A toy robot has a round ear on each side of its head. The left one also holds the microphone. One part should serve both sides, 400,000 a year.

Datum: the ear's axis, z outward from the head.

1. It closes a hole 28.2 mm across, which the seam between the front and rear shells divides in half.
2. Above and below the hole the shells have ribs from radius 14.3 mm outward. Each rib is notched from z −6.0 to −4.4, over a width of 7.2 mm across the seam.
3. Ledges in the hole, at z −3.1, can carry a push.
4. The microphone comes in a soft sleeve, 7.8 mm across and 2.9 mm long, on the axis. It must stay put without glue and hear through the ear.
5. The ear may stand out to z 12 at most.
6. Children will pull at it, push it and drop the toy on it. They must not get it off.

The seam runs through the hole, so the shells themselves can trap the ear. Two hooks, 7 mm wide and 1.4 mm thick, reach to radius 15.2 mm and lie in the notched ribs. They are laid in before the head is shut. Nothing has to snap, and a pull bears on solid ribs.

For a push, the skirt ends at z −3.0, only 0.1 mm above the ledges, so the ledges share the blow with the hooks.

The part is an ABS moulding. Its stepped rings outside are followed by the inside, which keeps the wall fairly even. Between skirt and hook the shanks stand at radius 14.0 mm, flush with the skirt. At 13.9 mm they would leave a step of 0.1 mm under the skirt's edge, which a mould that opens along the axis can't free. At 14.0 mm they still clear the hole by 0.1 mm a side.

The microphone's pocket is 7.55 mm across, so it squeezes the 7.8 mm sleeve by 0.25 mm. A 1.5 mm hole lets the sound in. The right ear has the same pocket and hole, unused, which saves a second mould. The top ends at z 6.8, well inside the limit. Four small notches mark the step in the rings.

CAD program (CadQuery, mm):

```python
"""Ear cap."""

import math
import cadquery as cq

SQUEEZE = 0.25  # on the diameter, by which a soft piece grips
EAR_D = 28
EAR_OUTSIDE = [(EAR_D / 2, 0.2, 2), (12.6, 2.4, 6), (10.6, 3.7, 0.6), (10.1, 3.7), (9.9, 4.4, 0.8), (7.4, 6.2, 0.8),
               (6.7, 6.2), (6.4, 6.7, 0.5)]  # radius, height, blend
EAR_TOP = 6.8
EAR_NOTCH = (7.4, 1.4, 4)  # from radius, width, count
EAR_INSIDE = [(6.4, 5.1, 0.6), (9, 3, 2), (11.6, 1.4, 2), (12.6, -0.2, 2)]
EAR_SKIRT, EAR_HOOK_W, EAR_HOOK_R, EAR_HOOK = -3, 7, 15.2, (-5.9, -4.5)
MIC_SEAT = 5.4
PINHOLE_D = 1.5
SLEEVE_D = 7.8
SLEEVE_L = 2.9


def blended(points):
    """A polygon through (u, v) points; a third number rounds that corner."""
    corners = [cq.Vector(*p[:2]) for p in points]
    outline = cq.Workplane("XZ").moveTo(*points[0][:2])  # the first corner is sharp
    for i in range(1, len(points)):
        corner = corners[i]
        if len(points[i]) == 2:
            outline = outline.lineTo(corner.x, corner.y)
            continue
        a = (corners[i - 1] - corner).normalized()
        b = (corners[(i + 1) % len(corners)] - corner).normalized()
        radius = points[i][2]
        half = a.getAngle(b) / 2
        begin = corner + a * (radius / math.tan(half))
        middle = corner + (a + b).normalized() * (radius / math.sin(half) - radius)
        end = corner + b * (radius / math.tan(half))
        outline = outline.lineTo(begin.x, begin.y).threePointArc((middle.x, middle.y), (end.x, end.y))
    return outline.close()


def make_ear_cap():
    r, (low, high) = EAR_D / 2, EAR_HOOK
    start, width, count = EAR_NOTCH
    hole, bore, mouth = PINHOLE_D / 2, (SLEEVE_D - SQUEEZE) / 2, MIC_SEAT - SLEEVE_L
    pocket = [(hole, EAR_TOP), (hole, MIC_SEAT), (bore, MIC_SEAT), (bore, mouth + 0.3), (bore + 0.2, mouth),
              (bore + 1, mouth), (bore + 1.1, MIC_SEAT - 0.1, 0.3)]
    profile = [(r - 1.2, EAR_SKIRT), (r, EAR_SKIRT), *EAR_OUTSIDE, *pocket, *EAR_INSIDE]
    ear = blended(profile).revolve(360, (0, 0, 0), (0, 1, 0))

    hooks = (
        cq.Workplane("XZ")
        .polyline([(r - 1.2, EAR_SKIRT + 0.5), (r - 1.2, low), (EAR_HOOK_R, low),
                   (EAR_HOOK_R, high), (r, high), (r, EAR_SKIRT + 0.5)])  # flush with the skirt, so that the mould frees them
        .close()
        .revolve(360, (0, 0, 0), (0, 1, 0))
        .intersect(cq.Workplane("XY", origin=(0, 0, -9)).box(40, EAR_HOOK_W, 9, centered=(True, True, False)))
    )
    ear = ear.union(hooks)

    notch = (
        cq.Workplane("XZ")
        .polyline([(start, 5.85), (10, 4), (10, 8), (start, 8)])
        .close()
        .extrude(width / 2, both=True)
    )
    for i in range(count):
        ear = ear.cut(notch.rotate((0, 0, 0), (0, 0, 1), i * 360 / count))
    return ear


result = make_ear_cap()
```
